At the foot of a telescopic column hangs an X-ray tube on its arm. The column's last section is an aluminium tube, and we need the piece that closes its lower end and takes the flange below.

Measure up from the tube's end. The bore is 58.25 mm wide and 52 deep. Six countersunk M6 screws come in through the wall, at 27 and 41 up, on three sides 120° apart, and reach 10 mm past the bore's surface. From below, four M8 screws on a 34 mm circle reach 12 mm in.

The load is 640 N of hanging weight, 150 N m of bending, since the tube hangs off centre, and 60 N m of twist when someone pushes it. It is indoors and never seen. We need 400 a year.

Two sets of screws at right angles have to find thread in one small body, so I keep it solid. It is turned from 6061 bar, 58 mm across and 50 long, which slides into the bore with 0.25 of play. A 1 mm chamfer leads it in.

The bending goes two ways. Across the lower face, with the plug's edge as the fulcrum, the worst M8 screw pulls about 1.9 kN, its share of the weight included, or 52 MPa on its 36.6 mm². Inside the tube the play keeps the plug off the bore, so the six M6 screws take the load first. At 29 mm from the axis the worst one bears 1.7 kN of the bending along the tube, and 1.9 kN with its share of weight and twist, or 93 MPa of shear on its 20.1 mm². That alone a steel screw stands, but between its countersink and the plug it crosses 6.6 mm of clearance hole. Held stiffly at both ends it is bent there with 1.9 kN x 3.3 mm, about 6 N m, or 480 MPa. With normal tightening on top, that is more than the 640 MPa at which an 8.8 screw yields. Should they slip until the plug leans on the bore, its 50 mm length turns the moment into about 3 kN of side force at its two ends, or 4.5 kN if the pressure spreads along it. So the screws alone don't do, and the play must be filled: the plug has to be set in the bare bore with a gap-filling epoxy. Its 9,100 mm² then carry bending, weight and twist with about 1.2 MPa of shear, and the screws are left as a second hold.

The M8 threads are 16 deep for 12 of screw, and the M6 threads 13 for 10, so no screw bottoms. The drill's tip under an M8 thread ends about 21 up, and the lowest M6 thread begins at 24, so the two sets pass without meeting.

CAD program (FreeCAD, mm):

```python
"""Column plug."""

import math
import FreeCAD as App
import Part
from FreeCAD import Vector

PZ = (0, 0, 1)
PITCH = {3: 0.5, 4: 0.7, 5: 0.8, 6: 1, 8: 1.25, 10: 1.5, 16: 2}  # ISO 261, coarse
PLUG_D = 58
PLUG_L, PLUG_SCREWS, PLUG_CIRCLE = 50, (27, 41), 34


def polar(r, angle):
    return r * math.cos(math.radians(angle)), r * math.sin(math.radians(angle))


def ring(d, count, start=0):
    return [polar(d / 2, start + 360 * k / count) for k in range(count)]


def level(points, z):
    return [(x, y, z) for x, y in points]


def spun(points):
    """A body of revolution about z, from (radius, z) corners."""
    corners = [Vector(x, 0, z) for x, z in points]
    face = Part.Face(Part.makePolygon(corners + corners[:1]))
    return face.revolve(Vector(0, 0, 0), Vector(0, 0, 1), 360)


def tap(spots, way, m, depth):
    """Blind threaded holes, as bodies to cut away. A thread is drawn plain; under it the core hole runs on and ends in the drill's point."""
    thread = PITCH[m]
    core, run = (m - thread) / 2, depth + 2.5 * thread
    hole = spun([(0, 0), (m / 2, 0), (m / 2, depth), (core, depth), (core, run), (0, run + 0.6 * core)])
    turn = App.Rotation(Vector(0, 0, 1), Vector(*way))
    return [hole.transformed(App.Placement(Vector(*spot), turn).toMatrix()) for spot in spots]


def bar_turns(k):
    return [60 * (k % 2) + 120 * n for n in range(3)]


r = PLUG_D / 2
plug = spun([(0, 0), (r - 0.5, 0), (r, 0.5), (r, PLUG_L - 1), (r - 1, PLUG_L), (0, PLUG_L)])
holes = tap(level(ring(PLUG_CIRCLE, 4, 45), 0), PZ, 8, 16)
for turn in bar_turns(1):
    holes += tap([(*polar(r, turn), z) for z in PLUG_SCREWS], (*polar(-1, turn), 0), 6, 13)

result = plug.cut(holes)
Part.show(result)
```
